The floor of a hand-worn electronics housing also anchors six elastic links. From the cover's rim plane (x to the little finger, y to the fingertips, z up), its 1.8 mm wall follows a shield between x −43 and 50, y −78 and 7, open in front; Ø4.4 finger pivots with Ø7 flanges beneath turn at x/y/z −33/−6.8/−0.9, −11/−1.6/2, 10.5/−3.4/2 and 27/−9.5/−0.7, links leaving 28.5, 10.5, −1.5 and −23.5° toward the thumb, while 2 mm thumb and wrist links with 3 mm eyes end at −25.4/−38.4/−1.6 and 11/−71.8/−1, leaving 133° toward the thumb and to the rear, and pulling up to 10 N when snagged. M2 screws rise into cover columns (z 0.5) at −34/−20, 41/−26, −25.3/−68.5 and 31/−54; others hold a board (z 3) at −24/−24, 9.5/−24, −17/−68.6 and −5/−69.4, a tray (z 9) at 0/−6.5 and a clamp (z 5.8) at −32.4/−28; the rear harness slot, 7 wide at x 7.5, needs closing below z 9.9, and so does a 9.4 mm slot under a socket's Ø9 nose, which passes the wall at 26/−71/9.6, facing 23° rearward of the little finger's side; a switch's plug is pushed onto the board at 32.8/−24, a thin thumb lead leaves under the rim at −38/−35, sweat enters in front, skin starts at z −5, and 50 are made yearly.

Many small seats at different heights, and only 50 a year, point to printing in PETG, skin side down with support under the overhangs.

The floor is 2 mm thick. A 1.2 mm lip rises inside the cover's wall with 0.4 mm of play at the rim, and gives way at the screw columns and where links leave.

Each finger pivot turns in a Ø4.8 hole. Its flange beneath, in a Ø7.4 recess at the middle and ring fingers, keeps it from pulling through. The thumb and wrist links don't need to turn, so their studs are part of the base: 3 mm necks with 4.4 mm heads, over which the eyes stretch.

The cover screws' heads sink into 2 mm recesses, clear of the skin, and clamp 1.5 mm of plastic. Posts with 1.7 mm pilots carry board, tray and clamp.

A cross wall at y −18 stands at least 5.2 mm above the floor, to keep sweat from running to the board. From x −30 to 44 alone, it would stop 1.9 mm short of the lip on the little finger's side, and on the thumb's side sweat could pass the screw column's foot through gaps of about 0.5 and 1.1 mm. So the wall is carried on to the lip, 3 mm high: straight on to x 46.5, and at the other end forward at x −29 to y −15, then in front of the column to x −39.5. A 6.6 mm tongue fills the harness slot from below, and a 9 mm one the socket's.

CAD program (build123d, mm):

```python
"""Housing base."""

import math
from build123d import *

ON = (Align.CENTER, Align.CENTER, Align.MIN)
UNDER = (Align.CENTER, Align.CENTER, Align.MAX)
FIT = 0.2  # play between printed pieces
M2_CLEAR = 2.4
M2_PILOT = 1.7
CAP_SCREW_L = 8
BOARD_SCREW_L, PILOT_ROOM = 6, 0.7
PAN_SCREW_HEAD = 4
BLOCK_W = 25
BLOCK_H = 9
SHEET = 2
NECK_W = 3
STUD_D = 3
STUD_HEAD = 4.4
STUD_TIP = 2.4
STUD_HEAD_H = 1.2
STUD_FLANGE = 7
EYE_D = 7
KNUCKLE_L = 31
TETHER_TAB = 7
HEX_R = 6.8
RIM = [(-43, 1, 0), (-42, -25, 25), (-35.8, -40.5, 0), (-31.5, -75.5, 9), (-13, -75.3, 4), (-8, -78, 0),
       (24.5, -78, 0), (29.5, -66, 30), (50, -41, 36), (48.5, 7, 0)]
COVER_H = 22
COVER_DRAFT = 5
WALL = 1.8
WIRE_D = 1.5
WIRE_SLOT = (7, 2.2)
WIRE_X = 7.5
WIRE_Z = 11
TONGUE_BACK, LINK_NOTCH_W = (13.6, 1.2, 12), 7  # the harness's slot is open to the rim, and a tongue of the base closes it
EYE_WAY_H = 5.5  # under the tongue's back, where the wrist link's eye is lifted over its stud
BASE_Z, BASE_T, BASE_FRONT, LIP_T, LIP_TOP, SEAT_D = -3, 2, -3, 1.2, 2, 10.5
BASE_TOP = BASE_Z + BASE_T
SPLASH_X, SPLASH_Y, SPLASH_TOP = (-30, 44), -18, 6  # a wall against sweat from the knuckles, which also carries the tray
SPLASH_ENDS, SPLASH_TURN = (-39.5, 46.5), (-29, -15)  # its low ends lie in the lip; the thumb's side turns here, round a screw column
PLUG_GAP_X, PLUG_GAP_Z = (-21.5, 6), 4.2  # the fingers' plugs pass over it here
BOSSES, BOSS_D, BOSS_Z, SCREW_SEAT_Z = [(-34, -20), (41, -26), (-25.3, -68.5), (31, -54)], 6.4, 0.5, -1
BOARD_AT = (-1, -42, 3)
BOARD_T = 1.6
POST_D = 5
BOARD_HOLES = [(-23, 18), (10.5, 18), (-16, -26.6), (-4, -27.4)]
BOARD_REST = (33.8, 13.2)  # a post takes the push on the switch's plug
SOCKET_ALONG, SOCKET_FLAT, SOCKET_FLAT_W, SOCKET_WALL, SOCKET_BLOCK = 7.5, 1.3, 12, 2, (8, 10, 10)
SOCKET_D = 9
CLAMP_AT = (-32.4, -28, 5.8)
CLAMP_D = 8
CLAMP_T = 1.6
THUMB_LEADS_Y = (-35, -47)
TRAY_Z = 9
TRAY_SCREW = (0, -6.5)
DUCT_W = 8.2
DUCT_WALL = 0.9
DUCT_FLOOR = 1.2
BAY_X = -8.8
LANE_W = 3.9
LANE_WALL = 0.6


def frame(at, yaw=0, pitch=0, roll=0):
    return Pos(*at) * Rot(0, 0, yaw) * Rot(pitch, 0, 0) * Rot(0, roll, 0)


FINGER_SEATS = {"index": ((-33, -6.8, -0.9), 28.5, -6.5, -6.5), "middle": ((-11, -1.6, 2), 10.5, 10, 7),
                "ring": ((10.5, -3.4, 2), -1.5, 9, 5), "little": ((27, -9.5, -0.7), -23.5, 3.5, 3)}  # place, yaw, pitch, roll
FINGER_ROOTS = {name: frame(*seat) for name, seat in FINGER_SEATS.items()}
TETHER_ROOT = frame((-25.4, -38.4, -1.6), 133)
WRIST_ROOT = frame((11, -71.8, -1), 2, -9, 11)
BOARD_POSTS = [(BOARD_AT[0] + x, BOARD_AT[1] + y) for x, y in BOARD_HOLES]
SOCKET_TURN = -math.degrees(math.atan2(RIM[7][0] - RIM[6][0], RIM[7][1] - RIM[6][1]))
SOCKET_FOOT = frame((*RIM[6][:2], 0), SOCKET_TURN) * Pos(-SOCKET_FLAT - SOCKET_WALL, SOCKET_ALONG)
SOCKET = SOCKET_FOOT * Pos(0, 0, BOARD_AT[2] + BOARD_T + SOCKET_BLOCK[2] / 2) * Rot(0, 90, 0)
REAR_WALL = Pos(WIRE_X, RIM[6][1]) * Rot(-COVER_DRAFT, 0, 0)
DUCT_REAR = RIM[6][1] + WALL + FIT + TRAY_Z * math.tan(math.radians(COVER_DRAFT))
LANE_PITCH, DUCT_X = LANE_W + LANE_WALL, (WIRE_X - DUCT_W / 2, WIRE_X + DUCT_W / 2)
TRAY_X = (BAY_X - DUCT_WALL - 4 * LANE_PITCH, DUCT_X[1] + DUCT_WALL + 4 * LANE_PITCH)


def rounded(corners):
    """A polygon with a radius of its own at each corner."""
    with BuildSketch() as shape:
        Polygon(*[corner[:2] for corner in corners], align=None)
        for x, y, radius in corners:
            if radius:
                fillet(shape.vertices().sort_by_distance((x, y, 0))[0], radius)
    return shape.sketch


def outline(inset=0):
    """The housing's rim."""
    return offset(rounded(RIM), -inset, kind=Kind.INTERSECTION) if inset else rounded(RIM)


def slab(x, y, z):
    """A box from and to the given x, y and z."""
    return Solid.make_box(x[1] - x[0], y[1] - y[0], z[1] - z[0], Plane((x[0], y[0], z[0])))


def stud(grip):
    """A mushroom on z = 0, over which an elastic eye is stretched."""
    flare = (STUD_HEAD - STUD_D) / 2
    with BuildPart() as part:
        with BuildSketch(Plane.XZ):
            Polygon((0, 0), (STUD_D / 2, 0), (STUD_D / 2, grip), (STUD_HEAD / 2, grip + flare / 2), (STUD_HEAD / 2, grip + flare),
                    (STUD_TIP / 2, grip + STUD_HEAD_H), (0, grip + STUD_HEAD_H), align=None)
        revolve(axis=Axis.Z)
    return part.part


edge, inside = outline(WALL + 2 * FIT), outline(WALL + 2 * FIT + LIP_T)
button = stud(SHEET)
roots = [*FINGER_ROOTS.values(), TETHER_ROOT, WRIST_ROOT]
with BuildPart() as base:
    extrude(Pos(0, 0, BASE_Z) * edge, amount=LIP_TOP - BASE_Z)
    extrude(Pos(0, 0, BASE_TOP) * inside, amount=LIP_TOP - BASE_TOP, mode=Mode.SUBTRACT)
    split(bisect_by=Plane.XZ.offset(-BASE_FRONT), keep=Keep.TOP)
    # A seat for each chain, at the slope of the hand, and a gap in the lip where it leaves
    for root in roots:
        with Locations((root.position.X, root.position.Y, BASE_Z)):
            Cylinder(SEAT_D / 2, root.position.Z - BASE_Z + 1.5, align=ON)
    for root in FINGER_ROOTS.values():
        with Locations(root * Pos(0, -SEAT_D / 2 - 0.5)):
            Box(SEAT_D + 2, KNUCKLE_L, BLOCK_H, align=(Align.CENTER, Align.MIN, Align.MIN), mode=Mode.SUBTRACT)
        with Locations(root * Pos(0, 0, -SHEET)):
            Cylinder(STUD_HEAD / 2 + FIT, 2 * SHEET, align=ON, mode=Mode.SUBTRACT)
            Cylinder(STUD_FLANGE / 2 + FIT, BLOCK_H, align=UNDER, mode=Mode.SUBTRACT)
    with Locations(FINGER_ROOTS["index"] * Pos(0, EYE_D / 2 + 1.5)):
        Box(BLOCK_W, KNUCKLE_L, 2 * BLOCK_H, align=(Align.CENTER, Align.MIN, Align.CENTER), mode=Mode.SUBTRACT)
    with Locations(WRIST_ROOT):
        Box(SEAT_D + 1, 2 * EYE_D, BLOCK_H, align=ON, mode=Mode.SUBTRACT)
    with Locations((WRIST_ROOT.position.X, WRIST_ROOT.position.Y + EYE_D / 2, BASE_Z)):  # the sloping seat ends on half the floor
        Box(2 * EYE_D, SEAT_D, BASE_T / 2, align=ON)
    with Locations(TETHER_ROOT):
        Box(SEAT_D + 1, 2 * TETHER_TAB, BLOCK_H, align=ON, mode=Mode.SUBTRACT)
    with Locations(TETHER_ROOT * Pos(0, TETHER_TAB - 1)):
        Box(2.5 * HEX_R, TETHER_TAB * 2, 2 * BLOCK_H, align=(Align.CENTER, Align.MIN, Align.CENTER), mode=Mode.SUBTRACT)
    with Locations((RIM[2][0], THUMB_LEADS_Y[0], BASE_TOP)):
        Box(2 * EYE_D, WIRE_D, BLOCK_H, align=ON, mode=Mode.SUBTRACT)
    with Locations(TETHER_ROOT, WRIST_ROOT):
        add(button)
    with Locations(*[(x, y, BASE_Z) for x, y in BOSSES]):
        Cylinder(BOSS_D / 2 + 0.5, BOSS_Z - BASE_Z, align=ON)
        Cylinder(PAN_SCREW_HEAD / 2 + 0.3, SCREW_SEAT_Z - BASE_Z, align=ON, mode=Mode.SUBTRACT)
        Cylinder(M2_CLEAR / 2, BOSS_Z - BASE_Z, align=ON, mode=Mode.SUBTRACT)
    with Locations(*[(x, y, BOSS_Z) for x, y in BOSSES]):  # the lip gives way to the cover's columns
        Cylinder(SEAT_D / 2, LIP_TOP, align=ON, mode=Mode.SUBTRACT)
    with Locations(*[(x, y, BOARD_AT[2]) for x, y in BOARD_POSTS]):
        Cylinder(POST_D / 2, BOARD_AT[2] - BASE_Z, align=UNDER)
        Hole(M2_PILOT / 2, BOARD_SCREW_L - BOARD_T + PILOT_ROOM)
    with Locations(Pos(*BOARD_AT) * Pos(*BOARD_REST)):
        Cylinder(POST_D / 2, BOARD_AT[2] - BASE_Z, align=UNDER)
    with Locations((*TRAY_SCREW, TRAY_Z)):
        Cylinder(POST_D / 2, TRAY_Z - BASE_Z, align=UNDER)
        Hole(M2_PILOT / 2, BOARD_SCREW_L - DUCT_FLOOR + PILOT_ROOM)
    splash = (SPLASH_Y - WALL / 2, SPLASH_Y + WALL / 2)
    add([slab(SPLASH_X, splash, (BASE_Z, SPLASH_TOP)), slab(TRAY_X, splash, (BASE_Z, TRAY_Z))])
    add(slab(PLUG_GAP_X, splash, (PLUG_GAP_Z, TRAY_Z)), mode=Mode.SUBTRACT)
    # Low ends carry the wall on to the lip: straight on, and round the front of the screw column on the thumb's side
    low, (turn_x, turn_y) = (BASE_Z, LIP_TOP), SPLASH_TURN
    add([slab((turn_x, SPLASH_ENDS[1]), splash, low), slab((turn_x, turn_x + LIP_T), (SPLASH_Y, turn_y + LIP_T), low),
         slab((SPLASH_ENDS[0], turn_x + LIP_T), (turn_y, turn_y + LIP_T), low)])
    with Locations(CLAMP_AT):
        Cylinder(CLAMP_D / 2, CLAMP_AT[2] - BASE_TOP, align=UNDER)
        Hole(M2_PILOT / 2, CAP_SCREW_L - CLAMP_T)
    # The tongue under the harness, with a wider back that bears on the cover's wall and whose fork takes the tray's duct
    with Locations((WIRE_X, RIM[6][1], BASE_Z)):
        Box(WIRE_SLOT[0] - 2 * FIT, 2 * WALL, FIT - BASE_Z, align=(Align.CENTER, Align.MIN, Align.MIN))
    with Locations(REAR_WALL * Pos(0, 0, FIT / 2)):
        Box(WIRE_SLOT[0] - 2 * FIT, WALL + 2 * FIT, WIRE_Z - WIRE_SLOT[1] / 2 - FIT, align=(Align.CENTER, Align.MIN, Align.MIN))
        with Locations((0, WALL + FIT)):
            Box(TONGUE_BACK[0] / 2, *TONGUE_BACK[1:], align=(Align.MAX, Align.MIN, Align.MIN))
        with Locations((0, WALL + FIT, EYE_WAY_H)):
            Box(*TONGUE_BACK[:2], TONGUE_BACK[2] - EYE_WAY_H, align=(Align.CENTER, Align.MIN, Align.MIN))
    # The wrist link's neck slips into a notch of the tongue from the side
    with BuildSketch(Plane(WRIST_ROOT)):
        Circle(EYE_D / 2 + FIT)
        with Locations((-NECK_W / 2 - 2 * FIT, 0)):
            Rectangle(LINK_NOTCH_W, SEAT_D, align=(Align.MIN, Align.MAX))
        Circle(STUD_HEAD / 2 + FIT, mode=Mode.SUBTRACT)
    extrude(amount=SHEET + 2 * FIT, mode=Mode.SUBTRACT)
    with Locations((WIRE_X, DUCT_REAR - FIT, TRAY_Z)):
        Box(DUCT_W + 2 * (DUCT_WALL + FIT), SEAT_D, COVER_H, align=(Align.CENTER, Align.MIN, Align.MIN), mode=Mode.SUBTRACT)
    # The lip gives way to the socket's seat, and a tongue closes the slot under its nose
    with Locations(SOCKET_FOOT * Pos(-FIT, 0, -FIT)):
        Box(2 * SOCKET_WALL, SOCKET_FLAT_W + 2 * (WALL + FIT), COVER_H, align=(Align.MIN, Align.CENTER, Align.MIN), mode=Mode.SUBTRACT)
    with BuildSketch(Plane(SOCKET).offset(FIT)):
        with Locations((SOCKET.position.Z - BASE_Z, 0)):
            Rectangle(SOCKET.position.Z - BASE_Z - SOCKET_D / 4, SOCKET_D, align=(Align.MAX, Align.CENTER))
        Circle(SOCKET_D / 2 + FIT, mode=Mode.SUBTRACT)
    extrude(amount=SOCKET_WALL - 2 * FIT)

result = base.part
```
